- Outer left side of a tracked cleaning robot's frame; it carries the outer ends of the track's axles, a cover and a lifting handle.
- Datum: y rearward from mid-length, z up from the ground, x outward from the face toward the track.
- Cross tubes at y ±277, each held by two M5 screws at x 4, z 58 and 116.
- Drive bearing housing: 24 mm pilot, 4 long, at y -210, z 60; M6 screws 22.5 mm before and behind it.
- Idler: M8 screw at z 60, sliding from y 190 to 216. Its 28 mm wide tensioner lies on the outside.
- Roller carrier: 14 mm pin at y 0, z 86, reaching 7 mm in; 10 mm dowel at y 70, z 52, reaching 5 mm in.
- Cover lies at z 128, out to x 33. Handle screws, M5, at x 23, y ±56, driven from below; 240 N lift.
- Outdoors, wet. 300 a year.

The ends need threads, the face needs accurate seats, and cover and handle need a ledge at the top. A channel opening outward gives all three, and extruded 6063 gives it in one profile: 88 mm high, 30 mm wide, with an 8 mm web and 4 mm flanges. The web has room for the M5 end threads and the 14 mm pin. It is sawn to 554 mm and milled.

The dowel's seat is blind, 6 mm deep, so 2 mm of web close it against water. The idler gets a 9 mm slot. The lower flange ends at z 44, 2 mm under the tensioner.

Each handle screw pulls 120 N, 15 mm out from the web. Spread over 50 mm of flange that is 1,800 / 133 = 14 MPa, so 4 mm is ample. A 7 mm hole in the lower flange under each screw lets the key through.

The model, in build123d:

```python
"""Left side channel. Here x runs rearward, y up from the ground and z outward; the brief calls them y, z and x."""

from collections import namedtuple
from build123d import *

ENDS = (-1, 1)                        # front (-y), rear (+y)
LEAD_IN = 0.5                         # chamfer on shaft ends and bores
PITCH = {3: 0.5, 4: 0.7, 5: 0.8, 6: 1.0, 8: 1.25, 10: 1.5}
CLEAR = {3: 3.4, 4: 4.5, 5: 5.5, 6: 6.6, 8: 9.0}
BODY_HALF = 302                       # half the length
FRAME_TOP = 128
TUBE_W = 25
BAY_HALF = BODY_HALF - TUBE_W         # half the length of a side plate
PLATE = 8                             # inner plates, and the web of the side channels
OUTER_X = 302
OUTER_FOOT = 40
CHANNEL_W, CHANNEL_T = 30, 4          # the flanges point outward
PLATE_SCREW_ZS = (58, 116)
HANDLE_X = 325
HANDLE_SPAN = 112
DRIVER_HOLE = 7                       # in the lower flange, under each handle screw
AXLE_Y, AXLE_Z = 210, 60
HOUSING_BOLT = 22.5
SHAFT_WINDOW = 24
TAKE_UP = (-20, 6)                    # the idler's travel: forward it gives the 38 of slack that the guide rib needs to pass both wheels
CARRIER_Z = 86
CARRIER_PIN = 14
DOWEL_Y = 70
DOWEL_Z = 52
DOWEL_D = 10
DOWEL_SEAT = 6
Bore = namedtuple("Bore", "at along d depth tap tap_depth pitch sink", defaults=(None,) * 4)
UP = (0, 0, 1)


def passing(size, at, along, wall, sink=None):
    """A clearance hole for a screw of that size, through one wall."""
    return Bore(at, along, CLEAR[size], wall + 0.5, sink=sink)


def tapped(size, at, along, depth):
    """A coarse thread, drilled three pitches deeper."""
    return Bore(at, along, round(size - PITCH[size] + 0.01, 1), depth + round(3 * PITCH[size]), size, depth)


PLATE_END_HOLES = [tapped(5, (e * BAY_HALF, z, PLATE / 2), (-e, 0, 0), 15) for e in ENDS for z in PLATE_SCREW_ZS]
CHANNEL_WEB_HOLES = [passing(6, (e * HOUSING_BOLT - AXLE_Y, AXLE_Z, 0), UP, PLATE) for e in ENDS]
CHANNEL_SEAT = Bore((0, CARRIER_Z, 0), UP, CARRIER_PIN, PLATE + 0.5, sink=CARRIER_PIN + 2 * LEAD_IN)
CHANNEL_EDGE_HOLES = [
    *PLATE_END_HOLES,
    *[passing(5, (e * HANDLE_SPAN / 2, FRAME_TOP, HANDLE_X - OUTER_X), (0, -1, 0), CHANNEL_T) for e in ENDS],
    *[Bore((e * HANDLE_SPAN / 2, OUTER_FOOT, HANDLE_X - OUTER_X), (0, 1, 0), DRIVER_HOLE, CHANNEL_T + 0.5) for e in ENDS],
]
ON_FLOOR = (Align.CENTER, Align.CENTER, Align.MIN)


def at(point, z=UP, x=None):
    """A place whose z and x point the given ways."""
    return Plane(origin=point, z_dir=z, x_dir=x).location


def drill(bores):
    """Drills, taps and countersinks the part that is being built."""
    for b in bores:
        with Locations(at(b.at, b.along)):
            Cylinder(b.d / 2, b.depth, align=ON_FLOOR, mode=Mode.SUBTRACT)
            if b.tap:
                Cylinder(b.tap / 2, b.tap_depth, align=ON_FLOOR, mode=Mode.SUBTRACT)
            if b.sink:
                Cone(b.sink / 2, 0, b.sink / 2, align=ON_FLOOR, mode=Mode.SUBTRACT)
            with Locations((0, 0, b.depth)):
                Cone(b.d / 2, 0, 0.3 * b.d, align=ON_FLOOR, mode=Mode.SUBTRACT)


def bored_seats(places, d, depth, way):
    """Each has a flat floor and a lead-in."""
    with Locations(*[at(p, way) for p in places]):
        Cylinder(d / 2, depth, align=ON_FLOOR, mode=Mode.SUBTRACT)
        Cone(d / 2 + LEAD_IN, d / 2, LEAD_IN, align=ON_FLOOR, mode=Mode.SUBTRACT)


CHANNEL_SECTION = [(OUTER_FOOT, 0), (FRAME_TOP, 0), (FRAME_TOP, CHANNEL_W), (FRAME_TOP - CHANNEL_T, CHANNEL_W), (FRAME_TOP - CHANNEL_T, PLATE),
                   (OUTER_FOOT + CHANNEL_T, PLATE), (OUTER_FOOT + CHANNEL_T, CHANNEL_W), (OUTER_FOOT, CHANNEL_W)]
CHANNEL_R = 1


def channel_section():
    with BuildSketch() as section:
        Polygon(*CHANNEL_SECTION, align=None)
        fillet(section.vertices(), CHANNEL_R)
    return section.sketch


with BuildPart() as channel:
    with BuildSketch(Plane.YZ):
        add(channel_section())
    extrude(amount=BAY_HALF, both=True)
    with BuildSketch():
        with Locations((-AXLE_Y, AXLE_Z)):
            Circle(SHAFT_WINDOW / 2)
        with Locations((AXLE_Y + sum(TAKE_UP) / 2, AXLE_Z)):
            SlotCenterToCenter(TAKE_UP[1] - TAKE_UP[0], CLEAR[8])
    extrude(amount=PLATE, mode=Mode.SUBTRACT)
    drill([CHANNEL_SEAT, *CHANNEL_WEB_HOLES, *CHANNEL_EDGE_HOLES])
    bored_seats([(DOWEL_Y, DOWEL_Z, 0)], DOWEL_D, DOWEL_SEAT, UP)

result = channel.part
```
